- Ties together the two long beams of a welding positioner's floor frame, one near each end.
- The beams are steel tubes 150 mm high with 10 mm corner radii. Their facing sides are 214 mm apart and flat from 10 to 140 mm above their undersides.
- It must not stick out past the beams' ends, and nothing may stand above their tops, where pedestals are bolted on.
- The floor anchors sit 118 mm outboard of each beam's centreline. At the tilt drive's peak torque one anchor pulls with 3.6 kN and tries to roll its beam: 3.6 × 0.118 = 420 N m, which this part has to resist in the vertical plane.
- Indoors. 300 a year.

The part has to stop a beam from rolling, so it should be tall where it meets the beam and closed in section. I saw it from 100 × 100 × 4 square tube in S235, which welds directly to the beams. Two square cuts 214 mm apart are the only work.

Its section modulus is about 45,000 mm³, so 420 N m gives 9 MPa. A smaller tube would be strong enough too. I take this one for stiffness, and because its outline gives nearly 400 mm of weld at each end.

A height of 100 mm fits on the beams' 130 mm of flat side and leaves room above and below for the fillet, clear of the rounded corners.

The part in CadQuery (millimetres):

```python
"""Frame cross member."""

import cadquery as cq

BEAM_SECTION, CROSS_SECTION = (100, 150, 5, 10), (100, 100, 4, 8)  # EN 10219: width, height, wall, corner
FRAME_BEAM_X = 157
section = CROSS_SECTION
length = 2 * FRAME_BEAM_X - BEAM_SECTION[0]

width, height, wall, corner = section
bore = (
    cq.Workplane("YZ")
    .rect(width - 2 * wall, height - 2 * wall)
    .extrude(length / 2, both=True)
    .edges("|X")
    .fillet(corner - wall)
)
tube = (
    cq.Workplane("YZ")
    .rect(width, height)
    .extrude(length / 2, both=True)
    .edges("|X")
    .fillet(corner)
    .cut(bore)
)

result = tube
```
